Subject: the fork plate that carries a tow tractor's wheel on one side and its gears on the other. 120 a year, indoors.

Zero is the floor; all shafts lie on the steering axis' line. The inner face is 70 mm from the wheel's middle, the outer one 98 mm. It is welded under a turntable at z 434 and, above z 300, to two ribs on its inner side.

- z 127: wheel shaft, with a 32010 bearing (80 mm outside) and, toward the wheel, a 62 × 7 oil seal.
- z 215.75: layshaft, 6204 bearing (47 × 14) from outside.
- z 320.75: bevel gearbox on the inner side, seated 72 mm from the wheel's middle, 60 mm snout, O-ring face up to 108 mm across, four M8 on an 85 mm circle, screwed from outside.
- z 414: four M8 screws, 32 mm apart, that hold the fork in the welding jig and on the mill; they pass right through.

An oil-filled gear case seals on the outer face. Its flange is 220 mm wide, flat at z 40, with twelve M6 and two 6 mm dowels about 7 mm inside its edge. The wheel carries 6 kN.

Gears mesh properly only if the three shaft seats keep their distances, 88.75 and 105 mm. Welding under the turntable would spoil them, so this plate is plasma-cut from 30 mm S235 with stock and machined in the welded fork. The outer face is milled to 28 mm up to z 404, past the gear case, and all three seats and the dowel holes are bored in one holding.

The thickness follows from what lies in line at the wheel shaft: a 1.5 mm shoulder, the 7 mm seal, 0.5 mm to sink it, 4 mm of room for the bearing's cage and a puller, and 15 mm for the cup's seat. That makes 28 mm. The cup is 15.5 mm wide, so it stands 0.5 mm out into the gear case.

The plate is 224 mm wide, 2 mm more than the case's flange on each side, and flat at z 40 like the case. It narrows to 184 mm at the turntable. On the inner side a 112 mm round seat is faced 2 mm deep, so the gearbox's O-ring gets a true surface.

The model, in CadQuery:

```python
"""Gear fork. Fork plate that carries the gears; z = 0 faces the wheel and z runs outward; y is the height over the floor, which the brief calls z."""

import math
import cadquery as cq

WHEEL_D = 254
SEAT_FIT = 0.03
BALL_FIT = 0.012
FACING = 2  # taken off a seat
FIRST = (2.5, 19, 65)
FINAL = (2.5, 17, 54)
WHEEL_Z = WHEEL_D / 2
LAY_Z = WHEEL_Z + FINAL[0] * (FINAL[1] + FINAL[2]) / 2
CROSS_Z = LAY_Z + FIRST[0] * (FIRST[1] + FIRST[2]) / 2
FORK_T = 28
FORK_TOP_HALF = 92
TABLE_Z = 434
FORK_PLATE, FACED_TOP, JIG_Z = FORK_T + FACING, 404, 414  # thickness as cut; height that the outer face is milled up to, past the gear case; height of the jig's holes
BIG_TAPER = (50, 80, 20, 15.5)
BALL_6204 = (20, 47, 14)
BIG_SEAL = (45, 62, 7)
SEAL_LIP, SEAL_LEDGE, SEAL_SUNK, SEAL_LEAD = 1.5, 3.5, 0.5, 1.2  # a seal's shoulder, thick and wide; the seal lies this far under a lead-in of 30 degrees, so deep
BIG_ROOM = (73, 4)
CASE_R = 89
CASE_TAPER = 32
CASE_RIM = 21
SUMP_Z, CASE_FOOT = WHEEL_Z + 14, 40  # centre of the case's lower arc; case and fork are cut off flat, higher than the tractor's bumper (32 over the floor) and anti-tip pads (28)
CASE_SCREW_R = 103
GEARBOX = 110
SNOUT_D = 60
GEARBOX_BOLTS = 85
PITCH = {3: 0.5, 4: 0.7, 5: 0.8, 6: 1, 8: 1.25, 10: 1.5, 12: 1.75, 16: 2}
TAP_DRILL = {3: 2.5, 4: 3.3, 5: 4.2, 6: 5, 8: 6.8, 10: 8.5, 12: 10.2, 16: 14}
CLEAR = {3: 3.4, 4: 4.5, 5: 5.5, 6: 6.6, 8: 9, 10: 11, 12: 13.5, 16: 17.5}


def sin(a):
    return math.sin(math.radians(a))


def cos(a):
    return math.cos(math.radians(a))


def tan(a):
    return math.tan(math.radians(a))


def polar(r, a, centre=(0, 0)):
    return centre[0] + r * cos(a), centre[1] + r * sin(a)


def circle_of(d, count, first=0, centre=(0, 0)):
    return [polar(d / 2, first + 360 * k / count, centre) for k in range(count)]


def both(half):
    """An outline that is symmetric about u = 0, from its right half."""
    return [*half, *((-u, *rest) for u, *rest in reversed(half) if u)]


def turned(profile):
    """Revolves (radius, z) corners about z."""
    return cq.Workplane("XZ").polyline(profile).close().revolve(360, (0, 0, 0), (0, 1, 0))


def tapped(d, depth):
    """Cutter for a blind tapped hole below z = 0; the tap drill goes three pitches deeper."""
    core, floor = TAP_DRILL[d] / 2, depth + 3 * PITCH[d]
    return turned([(0, 0), (d / 2, 0), (d / 2, -depth), (core, -depth), (core, -floor), (0, -floor - core / tan(59))])


CASE_LEAN = math.degrees(math.asin(CASE_TAPER / (CROSS_Z - LAY_Z)))
CASE_SCREWS = both([polar(CASE_SCREW_R, -62, (0, SUMP_Z)), polar(CASE_SCREW_R, -20, (0, SUMP_Z)), (CASE_SCREW_R, 180), polar(CASE_SCREW_R, CASE_LEAN, (0, LAY_Z)),
                    polar(CASE_SCREW_R - 0.7 * CASE_TAPER, CASE_LEAN, (0, LAY_Z + 0.7 * (CROSS_Z - LAY_Z))), polar(CASE_SCREW_R - CASE_TAPER, 55, (0, CROSS_Z))])
CASE_DOWELS = [(CASE_SCREW_R, 156), (-CASE_SCREW_R, 212)]
GEARBOX_SCREWS = circle_of(GEARBOX_BOLTS, 4, 45, (0, CROSS_Z))
JIG_HOLES = [(u, JIG_Z) for u in (-48, -16, 16, 48)]


def wheel_bore(seal, cage, taper):
    """From the wheel's side: the seal's shoulder, its bore and lead-in, the cage's room and the cup's seat."""
    r, cup, mouth = seal[1] / 2, (taper[1] - SEAT_FIT) / 2, SEAL_LIP + seal[2] + SEAL_SUNK
    return turned([(0, 0), (r - SEAL_LEDGE, 0), (r - SEAL_LEDGE, SEAL_LIP), (r, SEAL_LIP), (r, mouth - SEAL_LEAD), (r + SEAL_LEAD * tan(30), mouth), (cage[0] / 2, mouth),
                   (cage[0] / 2, mouth + cage[1]), (cup, mouth + cage[1]), (cup, FORK_PLATE), (0, FORK_PLATE)]).translate((0, WHEEL_Z, 0))


r = CASE_R + CASE_RIM + 2
face = cq.Workplane("XY", origin=(0, 0, FORK_T))
top = cq.Workplane("XY", origin=(0, 0, FORK_PLATE))
recess = cq.Workplane("XY", origin=(0, 0, FACING))

plate = (
    cq.Workplane("XY")
    .polyline(both([(r, CASE_FOOT), (r, LAY_Z + 50), (FORK_TOP_HALF, TABLE_Z)]))
    .close()
    .extrude(FORK_PLATE)
    .edges("|Z and <Y")
    .fillet(65)
    .edges(cq.selectors.BoxSelector((-r - 1, LAY_Z + 49, -1), (r + 1, LAY_Z + 51, FORK_PLATE + 1)))
    .fillet(60)
    .cut(face.box(4 * r, FACED_TOP, FACING, centered=(True, False, False)))
    .cut(wheel_bore(BIG_SEAL, BIG_ROOM, BIG_TAPER))
)
plate = (
    plate.copyWorkplane(face)
    .pushPoints([(0, LAY_Z)])
    .hole(BALL_6204[1] - BALL_FIT, BALL_6204[2])
    .copyWorkplane(face)
    .pushPoints([(0, LAY_Z)])
    .hole(36, BALL_6204[2] + 1)
    .copyWorkplane(top)
    .pushPoints([(0, CROSS_Z)])
    .hole(SNOUT_D)
    .copyWorkplane(recess)
    .pushPoints([(0, CROSS_Z)])
    .hole(GEARBOX + 2, FACING)
    .copyWorkplane(top)
    .pushPoints(GEARBOX_SCREWS + JIG_HOLES)
    .hole(CLEAR[8])
    .copyWorkplane(face)
    .pushPoints(CASE_DOWELS)
    .hole(6, 18)
)
case_screw = tapped(6, 16)
for u, v in CASE_SCREWS:
    plate = plate.cut(case_screw.translate((u, v, FORK_T)))

result = plate
```
